A gearmotor, 24 long, 12 wide and 10 mm high, lies flat under a robot car's circuit board. This part holds it there.

Datum: board underside at the motor's middle, x toward the wheel, z down. A 4 mm bush leaves the outer end at z 5. Two solder tags with wires leave the inner end at y ±3.6. The board has 2.2 mm holes at (0, ±10.3) for M2 × 6 screws from above, and 1.6 mm holes at (2.4, ±7.7) for location. The wheel's load acts 11.5 mm beyond the motor's outer end: up to 7 N upward when someone presses on the car. Falls give sharper knocks.

Motor height varies slightly, and the motor must not rattle. Our stock foam pad, 8 × 6 × 1 mm, gives about 10 N when squeezed 0.3 mm. The floor is 27 mm below the board. Annual need: 20,000.

Clamping a motor of varying height directly would leave it loose or bend the board. So the cover's two ears seat on the board, and the foam pad presses the motor up from the bay's floor, 10.7 mm down.

The wheel's 7 N tries to tip the motor about its outer end with 81 N mm. The pad sits 14.1 mm from that end, so its 10 N resists with 141 N mm. Two ribs beside the pad stop 0.1 mm short of the motor and catch it in a knock.

The cover is injection-moulded ABS with 1.2 mm walls and half a degree of draft, open toward the board. The bay leaves 0.1 to 0.2 mm on each side of the motor. Notches in the ends clear the bush and the tags. Pockets in the ears hold M2 lock nuts, so the screws need only one tool from above. Two tapered pegs place the cover.

The model, in FreeCAD:

```python
"""Motor cover."""

import math
import FreeCAD as App
import Part
from FreeCAD import Vector

draft_angle = 1
motor_h = 10
motor_w = 12
motor_l = 24
bush_d = 4
tag_y = 3.6
clamp_wall, clamp_play, clamp_ear_y, clamp_ear_w, clamp_ear_h, clamp_nut_z = 1.2, 0.2, 10.3, 7.2, 3.6, 1.3
clamp_peg, clamp_peg_d, clamp_peg_h = (2.4, 7.7), 1.4, 1.2
clamp_rib_xs, clamp_rib_t, clamp_rib_gap = (-7.6, 3.4), 0.9, 0.1
m2_clear = 2.2
pad_w = 6
pad_t = 1
pad_squeeze = 0.3
pad_gap = pad_t - pad_squeeze


def rounded(centres, radius, z):
    """Closed outline of equal arcs about centres, counterclockwise from +x, joined by lines."""
    sweep = 360 / len(centres)
    arcs = [Part.makeCircle(radius, Vector(x, y, z), Vector(0, 0, 1), i * sweep, (i + 1) * sweep)
            for i, (x, y) in enumerate(centres)]
    edges = []
    for i, arc in enumerate(arcs):
        following = arcs[(i + 1) % len(arcs)]
        edges += [arc, Part.makeLine(arc.Vertexes[-1].Point, following.Vertexes[0].Point)]
    return Part.Wire(edges)


def tapered_rounded(centres, radius, height, taper):
    inset = height * math.tan(math.radians(taper))
    return Part.makeLoft([rounded(centres, radius, 0), rounded(centres, radius - inset, height)], True, True)


def rectangle(x, length, width, z):
    a, b = length / 2, width / 2
    return Part.makePolygon([Vector(x + i * a, j * b, z) for i, j in ((-1, -1), (1, -1), (1, 1), (-1, 1), (-1, -1))])


def tapered_block(x, length, width, height, taper):
    inset = 2 * height * math.tan(math.radians(taper))
    return Part.makeLoft([rectangle(x, length, width, 0), rectangle(x, length - inset, width - inset, height)], True, True)


def hexagon(y, flat_radius, z):
    r = flat_radius / math.cos(math.radians(30))
    return Part.makePolygon([Vector(r * math.cos(math.radians(60 * (i % 6))), y + r * math.sin(math.radians(60 * (i % 6))), z)
                             for i in range(7)])


def edges_at(piece, z):
    return [e for e in piece.Edges if abs(e.CenterOfMass.z - z) < 0.01]


bay_h = motor_h + pad_gap
clamp_l, clamp_w, clamp_h = motor_l + clamp_play + 2 * clamp_wall, motor_w + clamp_play + 2 * clamp_wall, bay_h + clamp_wall

lean = 2 * motor_h * math.tan(math.radians(draft_angle / 2))
corner_r = 1.2
cx, cy = (clamp_l + lean) / 2 - corner_r, (clamp_w + lean) / 2 - corner_r
cover = tapered_rounded([(cx, cy), (-cx, cy), (-cx, -cy), (cx, -cy)], corner_r, clamp_h, draft_angle / 2)
cover = cover.makeFillet(0.8, edges_at(cover, clamp_h))

# ears, with fillets where they meet the long walls
ears = tapered_rounded([(0, clamp_ear_y), (0, -clamp_ear_y)], clamp_ear_w / 2, clamp_ear_h, draft_angle)
cover = cover.fuse(ears).removeSplitter()
cover = cover.makeFillet(0.4, [e for e in cover.Edges
                               if 0.1 < e.CenterOfMass.z < clamp_ear_h + 0.1
                               and abs(e.CenterOfMass.x) < clamp_ear_w / 2 + 0.1
                               and abs(abs(e.CenterOfMass.y) - clamp_w / 2) < 0.2])

# the bay of a 10 x 12 x 24 gearmotor
bay = tapered_block(0, motor_l + clamp_play + lean, motor_w + clamp_play + lean, bay_h, draft_angle / 2)
cover = cover.cut(bay)
cover = cover.makeFillet(0.6, [e for e in edges_at(cover, bay_h) if abs(e.CenterOfMass.x) < 0.01])

# the ears seat on the board and a foam pad presses the motor; these ribs stop it under a knock
rib_h = pad_gap - clamp_rib_gap
ribs = [Part.makeBox(clamp_rib_t, pad_w, rib_h, Vector(x - clamp_rib_t / 2, -pad_w / 2, bay_h - rib_h)) for x in clamp_rib_xs]
cover = cover.fuse(ribs).removeSplitter()
cover = cover.makeChamfer(0.3, [e for e in edges_at(cover, 0)
                                if abs(e.CenterOfMass.x) < clamp_l / 2 - 0.5
                                and abs(e.CenterOfMass.y) < clamp_w / 2 - 0.5])

# notches for the bush and the tags
for s, width, depth in ((1, bush_d + 0.5, motor_h / 2 + bush_d / 2 + 0.2), (-1, 2 * tag_y + 2, motor_h - 2)):
    cover = cover.cut(tapered_block(s * clamp_l / 2, 4, width + 0.3, depth, draft_angle))

nut_r = 4.1 / 2
nut_inset = (clamp_ear_h - clamp_nut_z) * math.tan(math.radians(draft_angle))
for y in (-clamp_ear_y, clamp_ear_y):
    # pockets for M2 lock nuts
    pocket = Part.makeLoft([hexagon(y, nut_r - nut_inset, clamp_nut_z), hexagon(y, nut_r, clamp_ear_h)], True, True)
    cover = cover.cut(pocket)
    cover = cover.cut(Part.makeCylinder(m2_clear / 2, clamp_ear_h + 2, Vector(0, y, -1)))

pegs = [Part.makeCone(clamp_peg_d / 2 - 0.15, clamp_peg_d / 2, clamp_peg_h, Vector(clamp_peg[0], y, -clamp_peg_h))
        for y in (-clamp_peg[1], clamp_peg[1])]
cover = cover.fuse(pegs).removeSplitter()

result = cover
Part.show(result)
```
